- Limits the rocking of a grinding fixture's head: two dogs on the head swing against it. For full turns it is pushed back out of their way, without being taken out.
- Datum: front face of the upright that carries it.
- Upright: 40 mm thick, with a 10.02 mm hole right through, its front mouth chamfered 0.8 mm. An M6 set screw comes in from the side, 28 mm behind the datum.
- Dogs: pass 4.25 to 17.25 mm in front of the datum and touch the part 56.5 mm from the turning axis. Gauge blocks set between dog and part fix the angle, so its diameter must be 10 mm and true.
- A crank turns 27.5 mm behind the upright.
- Shove: 10 N m on the head, 177 N at the part.
- Grit and coolant; 1,000 a year.

Gauge blocks bear on this pin, so it must be hard, round and straight. It is drawn O1 bar, turned, hardened and ground centreless to 10 mm, at most 0.005 mm under, which slides in the hole with 0.02 to 0.025 mm. At 9.98 mm it would slide more freely, but it would be 0.02 mm under the 10 mm that the gauge blocks need, which puts the dog 0.01 mm off, or 0.6 arc minutes.

It is 58 mm long: 40 in the upright and 18 in front, just past the dogs. Pushed back 16 mm, its tip stands 2 mm out and clears the dogs by 2.25 mm, and its tail keeps 11.5 mm from the crank.

An 8 mm neck, 22 mm long, takes the set screw. With a 6 mm screw in it, 16 mm of travel remains, and the neck's ends stop the pin both ways, so it can't fall out. The screw's marks also stay below the sliding surface.

The shove bends it at the hole's mouth: 177 N × 11.6 mm gives about 21 MPa. The neck is the weaker place: it begins 9 mm behind the datum, where about 1.6 N m of the 2.05 N m is left, as the tail bears in the hole. On 8 mm that gives about 32 MPa, still little for hardened O1. Both ends are chamfered 0.8 mm.

CAD program (CadQuery, mm):

```python
"""Stop pin. Z runs back from its front tip, which stands 18 mm in front of the upright's front face."""

import cadquery as cq

UPRIGHT_T = 40
STOP_D = 10  # at most 0.005 under, for the gauge blocks; the hole has the play
STOP_OUT = 18
STOP_TRAVEL = 16
STOP_L = STOP_OUT + UPRIGHT_T
STOP_M, STOP_SCREW_Z, NECK_D = 6, 28, 8
NECK_END = STOP_OUT + STOP_SCREW_Z + STOP_M / 2
NECK_START = NECK_END - STOP_M - STOP_TRAVEL
MOUTH = 0.8  # chamfer of both ends

pin = cq.Workplane("XY").circle(STOP_D / 2).extrude(STOP_L).faces("<Z or >Z").edges().chamfer(MOUTH)
neck = (
    cq.Workplane("XY", origin=(0, 0, NECK_START))
    .circle(STOP_D)
    .circle(NECK_D / 2)
    .extrude(NECK_END - NECK_START)
)

result = pin.cut(neck)
```
